Our small air cylinder must carry its type and ratings for life, on at least 240 mm². One per cylinder, 20,000 a year.

The body is hard-anodised aluminium, 22 mm long, with a constant section. Measured from its axis, the face available is 12.5 mm up. A trough runs along its middle: floor 10 mm up and 7 mm wide, sides sloping at 45° to 12 mm wide at the top. Flat lands continue to 10 mm from the centre line, where a corner of 16 mm radius about the axis begins. Edges are rounded to 0.4 mm. The next face round that corner holds the air ports and must stay clear.

Expect 5 to 60 °C, some oil and handling. Keep it under 0.2 mm thick, as neighbouring cylinders may sit close.

No single flat is large enough: the trough's floor offers 7 × 22 mm, or 154 mm². The label therefore has to follow the section. A self-adhesive PET film, 0.1 mm thick, bends over the rounded edges and resists oil.

A blank film would carry neither type nor ratings, and ink on its outer face would wear off. They are therefore printed mirrored on the back of clear film, with a grey ground behind the print and the adhesive last. The film then shields the ink from oil and handling.

It starts 0.4 mm from the trough's centre line. From there it covers the floor, one slope, the land and most of the trimmed corner, and stops just short of the port face. That is about 13.8 mm round the section. Along the body it is 20 mm wide, which leaves 1 mm free at each end. The area is about 270 mm².

The outline is cut on a steel-rule die, with 2 mm corner radii so that no sharp corner lifts. The film is laid over a form with the body's section, so that it sits in the trough without bridging it.

The part in FreeCAD (millimetres):

```python
"""Label. A clear film, printed on its back, that lies on the trough's floor, its slope, the land and the trimmed corner."""

from math import asin, atan2, cos, degrees, radians, sin, sqrt, tan
import FreeCAD as App
import Part
from FreeCAD import Vector

SIDE = 25
LENGTH = 22
CORNER_CIRCLE = 32
TROUGH_TOP, TROUGH_FLOOR, TROUGH_DEPTH = 12, 7, 2.5
PROFILE_R = 0.4
LABEL_W, LABEL_R = 20, 2
LABEL_T = 0.1
LABEL_START = 0.4  # from the middle of the trough
LABEL_END_ANGLE = 40  # on the trimmed corner, from the port side


def polar(radius, angle):
    return Vector(radius * cos(radians(angle)), radius * sin(radians(angle)), 0)


def body_profile(t):
    """The extrusion's section from the middle of the trough to the trimmed corner, t outside its surface.

    Returns the edges, the first point and the last point.
    """
    face, floor = SIDE / 2, SIDE / 2 - TROUGH_DEPTH
    slope = atan2(TROUGH_DEPTH, (TROUGH_TOP - TROUGH_FLOOR) / 2)
    setback = PROFILE_R * tan(slope / 2)
    slope = degrees(slope)
    # the fillet between the land and the trimmed corner
    y, reach = face - PROFILE_R, CORNER_CIRCLE / 2 - PROFILE_R
    x = sqrt(reach**2 - y**2)
    trim = degrees(asin(y / reach))

    # centre, radius, start angle, end angle
    arcs = [
        (Vector(TROUGH_FLOOR / 2 - setback, floor + PROFILE_R, 0), PROFILE_R - t, -90, slope - 90),
        (Vector(TROUGH_TOP / 2 + setback, y, 0), PROFILE_R + t, slope + 90, 90),
        (Vector(x, y, 0), PROFILE_R + t, 90, trim),
        (Vector(0, 0, 0), CORNER_CIRCLE / 2 + t, trim, 90 - trim),
    ]
    first = last = Vector(0, floor + t, 0)
    edges = []
    for centre, radius, start, end in arcs:
        points = [centre + polar(radius, a) for a in (start, (start + end) / 2, end)]
        if last.distanceToPoint(points[0]) > 1e-6:
            edges.append(Part.LineSegment(last, points[0]).toShape())
        edges.append(Part.Arc(*points).toShape())
        last = points[2]
    return edges, first, last


inner, inner_first, inner_last = body_profile(0)
outer, outer_first, outer_last = body_profile(LABEL_T)
corner_end = Part.LineSegment(inner_last, outer_last).toShape()
trough_end = Part.LineSegment(outer_first, inner_first).toShape()
section = Part.Face(Part.Wire(inner + [corner_end] + outer[::-1] + [trough_end]))
label = section.translated(Vector(0, 0, -LENGTH / 2)).extrude(Vector(0, 0, LENGTH))

# each end is trimmed square to the face that it lies on
outline = Part.makeBox(SIDE, 2 * SIDE, LABEL_W, Vector(0, -SIDE, -LABEL_W / 2))
outline = outline.makeFillet(LABEL_R, [e for e in outline.Edges if e.BoundBox.YLength > SIDE])
trough = outline.translated(Vector(LABEL_START, 0, 0))
corner = outline.rotated(Vector(0, 0, 0), Vector(0, 0, 1), 90 + LABEL_END_ANGLE)
for end in (trough, corner):
    label = label.common(end)

result = label
Part.show(result)
```
